This is the fixed base of a drone's outrunner motor. It carries the stator and the rotor's bearings.

Datum: the mounting face, z = 0, with z up the rotor's axis.

- Four M5 screws come from below on 40 (x) by 59 (y) and reach z = 9.
- Two 6002 bearings (15 x 32 x 9) lie at z = 4 to 13 and 36 to 45. The lower one takes the thrust. The upper outer ring must slide on a wave washer 1.5 mm high.
- Stator: bore 40, from z = 16.5 to 44.5, bonded on. Its windings reach down to z = 13 between radii 38 and 48.
- The spinning can's lower edge is at z = 15, its bore 105.4.
- Three leads come down at x = -35.5.
- Cooling air enters from below.
- Loads: 230 N upward, 12 N m.
- Dust, rain, mist.
- 80,000 a year.

Two kinds of surface meet here: a ribbed, pierced floor, which suits casting, and bearing seats, which casting can't hold. So I die cast it in A380 with turning stock on the foot, the rim's outside, seats and stator land, then turn those and tap the M5 holes.

The lower seat is 31.98 mm for a press fit, and ends in a shoulder at z = 13. The rotor pulls upward, so the thrust runs straight into that shoulder. The upper seat is 32.01 mm, which lets the ring slide on its wave washer.

The hub's outside is 39.96 mm, with a step at z = 16.5 that sets the stator's height. Over 28 mm of bond, 12 N m makes 600 N / 3,519 mm² = 0.17 MPa.

The floor is 3 mm, with a 3 mm rib out through each screw boss. The bosses end at z = 10, 3 mm under the windings. Four windows let air in, and the leads use one of them. The rim stops at z = 14, 1 mm below the spinning can.

CAD program (CadQuery, mm):

```python
"""Stator base. The mounting face, the brief's z = 0, is at z = 30 here."""

from math import atan2, degrees
import cadquery as cq

MOTOR_FOOT = 30
MOTOR_BOLTS = (40, 59)
STATOR_Z = 46.5
STATOR_BORE = 40
BEARING_D = 32
BEARING_W = 9
BEARING_Z = (34, 66)
BOTH = (-1, 1)

BASE_D, BASE_RIM, HUB_TOP, BASE_BORE, BEARING_SEAT = 106, 44, BEARING_Z[1] + BEARING_W - 0.5, 28, BEARING_D - 0.02  # the lower seat is N7 and takes the thrust
FLOATING_SEAT, WAVE_H = BEARING_D + 0.01, 1.5  # the upper one is H6; its ring slides on a wave washer
BASE_VENTS = [
    cq.Sketch()
    .polygon([(24, -11), (39, -25), (49, 0), (39, 25), (24, 11), (24, -11)])
    .vertices("not >X").fillet(3)
    .reset().vertices(">X").fillet(30)
    .reset(),
    cq.Sketch()
    .polygon([(-8, 25), (8, 25), (13, 45), (-13, 45), (-8, 25)])
    .vertices().fillet(3)
    .reset(),
]

low, high = BEARING_Z[0] + BEARING_W, BEARING_Z[1] - WAVE_H
r, free, seat, rim = BEARING_SEAT / 2, FLOATING_SEAT / 2, STATOR_BORE / 2 - 0.02, BASE_D / 2

hub = [(seat, STATOR_Z), (seat, HUB_TOP - 0.6), (seat - 0.6, HUB_TOP), (free + 0.5, HUB_TOP), (free, HUB_TOP - 0.5), (free, high), (BASE_BORE / 2, high), (BASE_BORE / 2, low), (r, low),
       (r, MOTOR_FOOT + 0.5), (r + 0.5, MOTOR_FOOT)]

# Rim, floor and hub in one half section, with chamfered corners on the floor
base = (
    cq.Workplane("XZ")
    .polyline([
        (rim - 0.4, MOTOR_FOOT), (rim - 0.4, BASE_RIM), (rim - 2.2, BASE_RIM),
        (rim - 2.759, MOTOR_FOOT + 3.757), (rim - 3.558, MOTOR_FOOT + 3),
        (22.965, MOTOR_FOOT + 3), (22.166, MOTOR_FOOT + 3.765),
        (21.6, STATOR_Z), *hub,
    ])
    .close()
    .revolve(360, (0, 0, 0), (0, 1, 0))
)

# Round bosses for the motor bolts
bosses = (
    cq.Workplane("XY", origin=(0, 0, MOTOR_FOOT + 2))
    .rarray(*MOTOR_BOLTS, 2, 2)
    .circle(11 / 2)
    .extrude(8, taper=3)
)
base = base.union(bosses)

# Ribs from the hub through the bosses to the rim
rib = (
    cq.Workplane("XY", origin=(0, 0, MOTOR_FOOT + 2))
    .center((21 + rim - 2) / 2, 0)
    .rect(rim - 2 - 21, 3)
    .extrude(7, taper=3)
)
for i in BOTH:
    for j in BOTH:
        angle = degrees(atan2(j * MOTOR_BOLTS[1], i * MOTOR_BOLTS[0]))
        base = base.union(rib.rotate((0, 0, 0), (0, 0, 1), angle))

# Vents, widening upwards
for vent in BASE_VENTS:
    pocket = cq.Workplane("XY", origin=(0, 0, MOTOR_FOOT - 1)).placeSketch(vent).extrude(5, taper=-5)
    base = base.cut(pocket).cut(pocket.rotate((0, 0, 0), (0, 0, 1), 180))

# M5 through the bosses; threads are drawn at their major diameter
bolt_holes = (
    cq.Workplane("XY", origin=(0, 0, MOTOR_FOOT - 1))
    .rarray(*MOTOR_BOLTS, 2, 2)
    .circle(5 / 2)
    .extrude(14)
)
base = base.cut(bolt_holes)

result = base
```
